Design the cap over a servo motor's encoder, which also carries the encoder's cable socket.

Datum: the housing's rear face and the shaft's axis. The face is 60 mm square with corners relieved 10.5 x 10.5, and four 7 mm notches for screw heads cut into its edge. It has M2.5 threads at radius 25.6, at 20, 160, 225 and 315°. Round the axis, a boss 40 mm across stands 3.7 mm out of it. A 1.5 mm foam gasket lies on the face, round the boss, and seals when squeezed to 1 mm.

Inside, a round board of 38 mm ends 16.4 mm behind the face, and its connector ends at 20.8. The cap may reach 35 mm.

The socket sits on top, 26.5 mm above the axis and centred 13.2 mm behind the face. Four 2.2 mm tapping screws on 13.2 x 30.2 hold it and enter by 5.3 mm. A harness plug, 10 x 4.1 in section, must pass through beneath it.

A 50 N tug on the lead, IP65, about 100 °C. 100,000 a year.

Moulded PBT-GF30 V0 stands the heat and takes the socket's screws straight into the plastic.

A 44.6 mm barrel covers the board, with a 1.9 mm wall. Its draft leaves about 1.1 mm round the board where that sits. Round the housing's boss, the bore leaves 0.36 mm a side. A 44 mm barrel would leave only 0.06 mm there, less than such a moulding varies in size and roundness, so the cap could jam before its feet touch. The hollow ends 21.8 mm behind the face, 1 mm past the connector.

A tower 35.4 mm wide rises to the socket's level. Inside, two rails take the tapping screws, in 1.8 mm pilots 5.9 mm deep. They are cored out between the screws. The window is 11.6 x 6 mm, so the harness plug passes.

The base plate is 1.6 mm thick and follows the housing's outline, 0.8 mm inside its sides and 0.3 mm inside its reliefs. It bridges the notches; where one comes nearest to the tower's hollow, the foam has 1.7 mm of face to seal on. Under each screw a foot 1 mm high stands on the metal. It sets the gasket's squeeze, and the screws cannot crush the foam. Pads on top thicken the plate under the heads. A slide forms the tower's top; all else draws along the axis.

The model, in CadQuery:

```python
"""Encoder cover.

z = 0 is the underside of the base plate, 1 mm behind the housing's rear face; z points to the rear, and y up to the socket.
Stations (..._X) count from the motor's mounting face; REAR_X is the housing's rear face.
"""

import math
import cadquery as cq

SQUARE = 60
RELIEF, RELIEF_HOLLOW, RELIEF_EDGE = 20, 5, 2  # the housing's corner reliefs
REAR_X = 100.8
END_X = 124.5
THREAD = {2: (0.4, 1.6, 2.4), 2.5: (0.45, 2.05, 2.9), 3: (0.5, 2.5, 3.4)}
GASKET_GAP = 1
COVER_X = REAR_X + GASKET_GAP
COVER_L = END_X - COVER_X
COVER_PLATE_T, COVER_INSET, COVER_WALL, COVER_EDGE, DRAFT = 1.6, 0.8, 1.9, 0.8, 1
BARREL_D, TOWER_W, TOWER_TOP = 44.6, 35.4, 26.5  # the barrel's bore clears the housing's boss by 0.36 a side
RAIL_IN, RAIL_BOTTOM, RAIL_CORE = 12.9, 19.5, (8, 1.6)  # rails that take the socket's screws
COVER_SCREW_R, COVER_SCREW_ANGLES, COVER_PAD_D, COVER_PAD_H, COVER_FOOT_D = 25.6, (20, 160, 225, 315), 7, 1, 4.6
OUTLET_X = 114
BASE_SCREW_SPAN = (13.2, 30.2)
BASE_SCREW_POINTS = [(i * BASE_SCREW_SPAN[0] / 2, j * BASE_SCREW_SPAN[1] / 2) for i in (-1, 1) for j in (-1, 1)]
TAPPING_PILOT = 1.8
PILOT_DEEP = 5.9
WINDOW = (11.6, 6)


def tan(degrees):
    return math.tan(math.radians(degrees))


def polar(radius, degrees):
    return radius * math.cos(math.radians(degrees)), radius * math.sin(math.radians(degrees))


def circle_of(radius, angles):
    return [polar(radius, angle) for angle in angles]


def rounded_rect(width, height, corner):
    return cq.Sketch().rect(width, height).vertices().fillet(corner)


def cones_at(points, z, bottom_r, top_r, height):
    cone = cq.Solid.makeCone(bottom_r, top_r, height)
    return cq.Workplane(origin=(0, 0, z)).pushPoints(points).eachpoint(lambda loc: cone.moved(loc), True)


def body_plate(thickness, inset=0):
    """A plate of the housing's nominal outline: a square with relieved corners, inset all round."""
    across, arm = SQUARE - 2 * inset, 2 * (RELIEF - inset)
    return (
        cq.Workplane()
        .rect(across, arm)
        .extrude(thickness)
        .union(cq.Workplane().rect(arm, across).extrude(thickness))
        .edges("|Z")
        .filter(lambda e: max(abs(e.Center().x), abs(e.Center().y)) > RELIEF + 1)
        .fillet(RELIEF_EDGE - inset)
        .edges("|Z")
        .filter(lambda e: abs(abs(e.Center().x) - abs(e.Center().y)) < 0.01)
        .fillet(RELIEF_HOLLOW + inset)
    )


COVER_SCREW_POINTS = circle_of(COVER_SCREW_R, COVER_SCREW_ANGLES)
COVER_TOP = cq.Plane(origin=(0, TOWER_TOP, OUTLET_X - COVER_X), xDir=(0, 0, 1), normal=(0, 1, 0))  # the tower's top: along, across
COVER_BORE_R = BARREL_D / 2 - COVER_WALL
COVER_BAYS = [(TOWER_W - 2 * COVER_WALL, RAIL_BOTTOM, 0.8), (2 * RAIL_IN, TOWER_TOP - COVER_WALL, 2)]  # in the tower: width, height, corner


def cover_hollow():
    deep = COVER_L - COVER_WALL
    hollow = cq.Workplane(obj=cq.Solid.makeCone(COVER_BORE_R, COVER_BORE_R - deep * tan(DRAFT), deep))
    for width, height, corner in COVER_BAYS:
        bay = (
            cq.Workplane(origin=(0, height / 2, 0))
            .placeSketch(rounded_rect(width, height, corner))
            .extrude(deep, taper=DRAFT)
        )
        hollow = hollow.union(bay)
    return hollow


lean = COVER_L * tan(DRAFT)
barrel = (
    cq.Workplane(obj=cq.Solid.makeCone(BARREL_D / 2, BARREL_D / 2 - lean, COVER_L))
    .faces(">Z")
    .edges()
    .fillet(COVER_EDGE)
)
tower = (
    cq.Workplane("XZ")
    .polyline([(-TOWER_W / 2, 0), (TOWER_W / 2, 0), (TOWER_W / 2 - lean, COVER_L), (lean - TOWER_W / 2, COVER_L)])
    .close()
    .extrude(-TOWER_TOP)
)
# feet that stand on the housing and set the gasket's squeeze
feet = cones_at(COVER_SCREW_POINTS, -GASKET_GAP, COVER_FOOT_D / 2 - 0.05, COVER_FOOT_D / 2, GASKET_GAP)
pads = cones_at(COVER_SCREW_POINTS, COVER_PLATE_T, COVER_PAD_D / 2, COVER_PAD_D / 2 - 0.2, COVER_PAD_H)
screw_holes = (
    cq.Workplane(origin=(0, 0, COVER_PLATE_T))
    .pushPoints(COVER_SCREW_POINTS)
    .circle(THREAD[2.5][2] / 2)
    .extrude(COVER_PLATE_T + GASKET_GAP + COVER_PAD_H, both=True)
)

cover = (
    barrel.union(tower)
    .union(body_plate(COVER_PLATE_T, COVER_INSET))
    .union(feet)
    .union(pads)
    .cut(screw_holes)
    .cut(cover_hollow())
)
cover = (
    cover.copyWorkplane(cq.Workplane(COVER_TOP))
    .placeSketch(rounded_rect(*WINDOW, 1.5))
    .cutBlind(-COVER_WALL - 1, taper=3)
)
cover = (
    cover.copyWorkplane(cq.Workplane(COVER_TOP))
    .pushPoints(BASE_SCREW_POINTS)
    .circle(TAPPING_PILOT / 2)
    .cutBlind(-PILOT_DEEP, taper=DRAFT / 2)
)
# the rails are cored out between the screws
cover = (
    cover.copyWorkplane(cq.Workplane(COVER_TOP))
    .pushPoints([(0, -BASE_SCREW_SPAN[1] / 2), (0, BASE_SCREW_SPAN[1] / 2)])
    .slot2D(*RAIL_CORE)
    .cutBlind(-PILOT_DEEP + 0.5, taper=DRAFT)
)

result = cover
```
